Between the bottom flange of a transformer bobbin and the first turns of its primary, a ring of insulation must brace the turns and keep their copper at least 5 mm from the end of an insulating barrier wound outside them. It goes round a tube of 68 x 89 mm with 6 mm corners and must end flush with the winding, which builds 11.5 mm, and 4 mm more at the front where leads rise. The flanges are 148 mm apart and the turns need 132 mm, with an equal ring above; the coil runs at up to 120 °C and is varnished, and 1,800 rings are needed a year.

The height is the main choice. The barrier asks for at least 5 mm, and the turns leave (148 - 132) / 2 = 8 mm at each end. I take 6 mm, which keeps 1 mm over the minimum and gives the winder 4 mm of slack along the layer.

The ring is wound from glass tape straight on the bobbin. A moulded or cut ring would have to be split to get past the flanges, and the split would be a path for a flashover. Tape needs no tool, follows the rounded corners, stands the heat and soaks up varnish, which sets it into a firm shoulder for the turns.

Outside it measures 91 x 116 mm with 17.5 mm corners. The extra 4 mm of depth lies all at the front, so the barrier gets an even surface over band and winding. Wound turns build alike on all sides, so the winder lays short lengths of the same tape across the front, between the turns, to make up these 4 mm.

CAD program (CadQuery, mm):

```python
"""End band."""

import cadquery as cq

EYE_W, EYE_D, EYE_R = 68, 89, 6  # outside of the tube
MAIN = 6
TAPPED = 5.5
PRIMARY = MAIN + TAPPED
BULGE = 4  # the tap leads rise side by side in the front of the tap winding
END_H = 6  # the barrier overhangs the primary so far at each end
build = PRIMARY
height = END_H

opening = cq.Workplane("XY").box(EYE_W, EYE_D, height).edges("|Z").fillet(EYE_R)

layer = (
    cq.Workplane("XY", origin=(0, -BULGE / 2, 0))
    .box(EYE_W + 2 * build, EYE_D + 2 * build + BULGE, height)
    .edges("|Z")
    .fillet(EYE_R + build)
    .cut(opening)
)

result = layer
```
